Ball nuts on a router's two long axes each need a housing that ties them to the part they drive. One design should serve both: 100 a year. The thrust is up to 3,500 N either way.

Datum: the screw's axis at the nut's flange face.

- Nut: body 28 mm, reaching 32 mm in; flange 48 mm, with 5.5 mm holes on a 38 mm circle at 0, ±45, 180 and 180 ±45 degrees from the horizontal.
- Seat: 21 mm below the axis. It has 6 mm screw holes 21 mm either side, 8 and 32 mm behind the flange face. Slots for 4 mm dowels, at least 4 mm deep, lie 21 mm either side at 20 mm. They hold along the thrust only.
- One axis adds a switch target behind: two 4.5 mm holes, 19 mm either side, 13.8 mm above the axis.

Room: 53 mm wide, 41 mm long, 19 mm above the axis, where the housing's rear end passes under a switch. Dusty.

The bore must lie parallel to the seat, and the flange face square to the bore, or the nut binds on its screw. So the housing is milled from a block of aluminium 6061, with bore, flange face and flange threads in one set-up.

It measures 52 x 39 x 40 mm. The top is 18 mm above the axis, 1 mm inside the limit. Under the 28 mm bore 7 mm of metal remains.

Six M5 threads take the flange, four more the seat. The base threads stand 21 mm out, which leaves at least 4.5 mm to the bore.

Thrust goes through two 4 mm dowels pressed into the base and standing 4 mm proud. Each carries 1,750 N, or 139 MPa in shear. The screws in their 6 mm holes only clamp, so the nut can shift sideways to its screw before they are tightened.

Two M4 threads for the switch target are in every housing, so that one piece fits both axes.

CAD program (build123d, mm):

```python
"""Nut housing. The origin is the brief's datum; z points along the screw, out of the flange face, and the seat faces -y."""

from collections import namedtuple
from math import cos, radians, sin
from build123d import *

SIDES = (-1, 1)
RIGHT = (1, 0, 0)
REAR = (0, 1, 0)
UP = (0, 0, 1)
DOWN = (0, 0, -1)
PITCH = {3: 0.5, 4: 0.7, 5: 0.8, 6: 1, 8: 1.25, 12: 1, 16: 1}  # M12 and M16 are fine threads
TAP_DRILL = {3: 2.5, 4: 3.3, 5: 4.2, 6: 5, 8: 6.8, 16: 15}
DOWEL = (4, 12)
DOWEL_GRIP = 0.02
LEAD_IN = 0.5
Nut = namedtuple("Nut", "body length flange flats thick circle m width base top long bolts")  # an SFU flanged nut, then its housing
NUT_16 = Nut(body=28, length=42, flange=48, flats=40, thick=10, circle=38, m=5, width=52, base=21, top=18, long=40, bolts=(42, 24))
NUT_12 = Nut(body=22, length=35, flange=42, flats=30, thick=8, circle=32, m=4, width=46, base=25, top=16, long=30, bolts=(36, 16))
NUT_DOWEL_PROUD = 4
SUPPORT_BASE = 25
SWITCH = (10, 27, 6)
SWITCH_GAP = 1.2
FLAG = (48, 8, 10)
FLAG_BOLTS = (-19, 19)


def grid(across, along, x=0, y=0):
    """The four corners of a rectangle about (x, y)."""
    return [(x + i * across / 2, y + j * along / 2) for i in SIDES for j in SIDES]


def frame(at, z, x=None):
    """A place with its z axis, and perhaps its x axis, given."""
    return Plane(origin=at, x_dir=x or (RIGHT if not z[0] else UP if z[1] else REAR), z_dir=z).location


Drilled = namedtuple("Drilled", "at along d depth through tapped reamed sink counterbore")


def holes(spots, along, d, depth, through=False, tapped=False, reamed=False, sink=0, counterbore=None):
    """Holes that enter at the spots; a tapped hole's depth is that of its thread."""
    return [Drilled(at, along, d, depth, through, tapped, reamed, sink, counterbore) for at in spots]


def dowel_holes(spots, along, proud):
    """Blind press holes for dowels that stand so far proud."""
    return holes(spots, along, DOWEL[0] - DOWEL_GRIP, DOWEL[1] - proud + 1, reamed=True)


def drill_depth(hole):
    """A blind thread is drilled three pitches deeper."""
    return hole.depth + (3 * PITCH[hole.d] if hole.tapped and not hole.through else 0)


def nut_bolts(nut):
    return [(nut.circle / 2 * cos(radians(a)), nut.circle / 2 * sin(radians(a))) for a in (-45, 0, 45, 135, 180, 225)]


NUT_DOWELS = [s * NUT_16.bolts[0] / 2 for s in SIDES]
FLAG_Y = SUPPORT_BASE - SWITCH[2] - SWITCH_GAP - FLAG[1] / 2
NUT_HOUSING_HOLES = {nut: holes([(x, y, 0) for x, y in nut_bolts(nut)], DOWN, nut.m, nut.thick + 1.5, tapped=True)
                     + holes([(x, -nut.base, z) for x, z in grid(*nut.bolts, 0, -nut.long / 2)], REAR, 5, 11.5, tapped=True)
                     for nut in (NUT_16, NUT_12)}
NUT_HOUSING_HOLES[NUT_16] += (dowel_holes([(x, -NUT_16.base, -NUT_16.long / 2) for x in NUT_DOWELS], REAR, NUT_DOWEL_PROUD)
                              + holes([(x, FLAG_Y, -NUT_16.long) for x in FLAG_BOLTS], UP, 4, 7.5, tapped=True))


def outline(corners):
    """A polygon from (x, y) or (x, y, corner radius)."""
    with BuildSketch() as sketch:
        Polygon(*[c[:2] for c in corners], align=None)
        for x, y, radius in (c for c in corners if len(c) == 3):
            fillet(sketch.vertices().sort_by_distance((x, y, 0))[0], radius)
    return sketch.sketch


def brick(xs, ys, zs, mode=Mode.ADD):
    with Locations(tuple(sum(span) / 2 for span in (xs, ys, zs))):
        Box(*(abs(b - a) for a, b in (xs, ys, zs)), mode=mode)


def turned(profile, mode=Mode.ADD):
    """Revolves (radius, z) corners about z."""
    revolve(Plane.XZ * outline(profile), Axis.Z, mode=mode)


def drill(pattern):
    """Cuts holes with their countersinks and counterbores; a blind thread or dowel hole keeps its drill's end."""
    cutters = []
    for hole in pattern:
        r = hole.d / 2
        mouth = [(r, 0)]
        if hole.sink:
            mouth = [(hole.sink / 2, 0), (r, hole.sink / 2 - r)]
        if hole.counterbore:
            wide, deep = hole.counterbore
            mouth = [(wide / 2, 0), (wide / 2, deep), (r, deep)]
        end = [(0, hole.depth + (0.6 * r if hole.reamed and not hole.through else 0))]
        if hole.tapped and not hole.through:
            core = TAP_DRILL[hole.d] / 2
            end = [(core, hole.depth), (core, drill_depth(hole)), (0, drill_depth(hole) + 0.6 * core)]
        with BuildPart() as cutter:
            turned([(0, 0), *mouth, (r, hole.depth), *end])
        cutters.append(frame(hole.at, hole.along) * cutter.part)
    add(cutters, mode=Mode.SUBTRACT)


def seat(d, start, end, both=False):
    """A bore along z with a lead-in at its start, or at both ends."""
    step = LEAD_IN if end > start else -LEAD_IN
    far = [(d / 2, end - step), (d / 2 + LEAD_IN, end)] if both else [(d / 2, end)]
    turned([(0, start), (d / 2 + LEAD_IN, start), (d / 2, start + step), *far, (0, end)], Mode.SUBTRACT)


nut = NUT_16

with BuildPart() as part:
    brick((-nut.width / 2, nut.width / 2), (-nut.base, nut.top), (-nut.long, 0))
    seat(nut.body, 0, -nut.long)
    drill(NUT_HOUSING_HOLES[nut])

result = part.part
```
